At the rear right of a music box, a small console holds a lamp, a display and a start switch. Measure from the corner where the right and rear walls' inner faces meet: first to the left, then forward, in mm.

- Above: a rail along the rear wall, 7 deep, which takes 2.2 screws from below at (17, 3.5) and (91, 3.5).
- Below: a bracket at the right wall, 9 wide and 40 long.
- Switch: M6 neck 9 long, nut 2 thick, at (17, 26).
- Display, mounted below: visible through 30 x 18 about (49, 26).
- Lamp: a 9.7 spigot, 3 long, glued at (86, 26).
- Sticks and their tower need everything beyond 130 to the left.
- Load: 10 N down on the switch.
- Dry rooms; 10 a year.

Ten newtons on a switch beside a bracket ask little, so 3 mm MDF is enough. It also matches the lamp's 3 mm spigot, and the switch's neck still has 4 mm of thread beyond its nut.

The plate is routed to 102.8 x 49.8 mm, with 0.2 mm of play to each wall. This carries it past the lamp and well short of the tower. The display's window is 30 x 18 mm, with small corner radii left by the cutter. The lamp's hole is 10 mm, which leaves 0.3 mm for glue; the switch's is 6.2 mm. Two 2.6 mm holes take the screws into the rail.

The left end is the weak one. It has no bracket, and a push at the lamp pries on screws only 3.3 mm from the rear edge, with a lever of about 8 to 1. Nothing there needs pressing, so I accept it.

The model, in CadQuery:

```python
"""Shelf. About the middle of the display's window."""

import cadquery as cq

SMALL_CLEAR = 2.6
CUTTER_R = 1.5  # inside corners of routed pieces
BOARD = 3  # fibreboard
WIDTH, DEPTH = 210, 200
PANEL_PLAY = 0.2
RAIL_D = 7
RAIL_Y = DEPTH - BOARD - RAIL_D
SHELF_X = 104
SHELF_Y = 147
SHELF_SCREW_X = (116, 190)
CONTROL_Y = 171
LAMP_X, DISPLAY_X, TOGGLE_X = 121, 158, 190
WINDOW_W = 30
WINDOW_H = 18
COLLAR_SPIGOT_D = 10

SHELF_SCREWS = [(x, RAIL_Y + RAIL_D / 2) for x in SHELF_SCREW_X]

window = cq.Workplane("XY").rect(WINDOW_W, WINDOW_H).extrude(BOARD).edges("|Z").fillet(CUTTER_R + 0.1)

shelf = (
    cq.Workplane("XY", origin=(SHELF_X - DISPLAY_X, SHELF_Y - CONTROL_Y, 0))
    .box(
        WIDTH - BOARD - PANEL_PLAY - SHELF_X,
        DEPTH - BOARD - PANEL_PLAY - SHELF_Y,
        BOARD,
        centered=False,
    )
    .cut(window)
    .faces(">Z")
    .workplane(origin=(0, 0, BOARD))
    .pushPoints([(LAMP_X - DISPLAY_X, 0)])
    .hole(COLLAR_SPIGOT_D)
    .faces(">Z")
    .workplane(origin=(0, 0, BOARD))
    .pushPoints([(TOGGLE_X - DISPLAY_X, 0)])
    .hole(6.2)  # M6 toggle
    .faces(">Z")
    .workplane(origin=(0, 0, BOARD))
    .pushPoints([(x - DISPLAY_X, y - CONTROL_Y) for x, y in SHELF_SCREWS])
    .hole(SMALL_CLEAR)
)

result = shelf
```
